- Removable cover at the back of a touch-screen housing. A fitter opens it to reach the panel's nuts and plugs.
- Datum: middle of the housing's lower edge; x right, z up, in mm.
- Back face: flat, 250 wide, 247 high.
- Opening: 180 wide, 170 high, corners R8, centre at z 123.5.
- Threads: four M4, flush with the face, at x ±102, z 53.5 and 193.5.
- Opened perhaps once a year.
- Steam, grease and a damp cloth, but no water jet.
- Quantity: 300 a year.

Nothing loads this cover, and it is seldom opened, so a flat plate of 1.2 mm stainless 304 is sufficient. It is laser-cut and needs no bend.

The screws lie 12 mm outside the opening at the left and right. I let the plate run 10 mm past them, which makes it 224 mm wide, with 22 mm of lap on each side. Above and below there are no screws, and 12 mm of lap is enough; the height is 194 mm. All of it stays on the flat of the back face, 13 mm short of each side edge.

The holes are 4.5 mm, so that the four screws start easily. Corners of R5 and edges broken by 0.3 mm spare the cleaner's hands. I leave out a gasket, as no jet reaches it; steam can still creep in.

The model, in CadQuery:

```python
"""Screen hatch. x and z are the brief's; the housing's back face lies at y = 148, and the cover is on it, toward +y."""

import cadquery as cq

COVER = 1.2
EDGE_BREAK = 0.3  # cut edges within a hand's reach are brushed round, and drawn as chamfers
M4_CLEAR = 4.5
SCREEN_H = 247
SCREEN_BACK = 148
SCREEN_HATCH = (180, 170)
SCREEN_HATCH_SCREWS = [(i * (SCREEN_HATCH[0] / 2 + 12), SCREEN_H / 2 + j * 70) for i in (-1, 1) for j in (-1, 1)]

cover = (
    cq.Workplane("XZ", origin=(0, SCREEN_BACK, 0))
    .center(0, SCREEN_H / 2)
    .rect(SCREEN_HATCH[0] + 44, SCREEN_HATCH[1] + 24)
    .extrude(-COVER)
    .edges("|Y")
    .fillet(5)
    .faces("|Y")
    .edges()
    .chamfer(EDGE_BREAK)
)

# Small round holes stay sharp, as the screws' heads cover them.
holes = (
    cq.Workplane("XZ", origin=(0, SCREEN_BACK, 0))
    .pushPoints(SCREEN_HATCH_SCREWS)
    .circle(M4_CLEAR / 2)
    .extrude(-COVER)
)

result = cover.cut(holes)
```
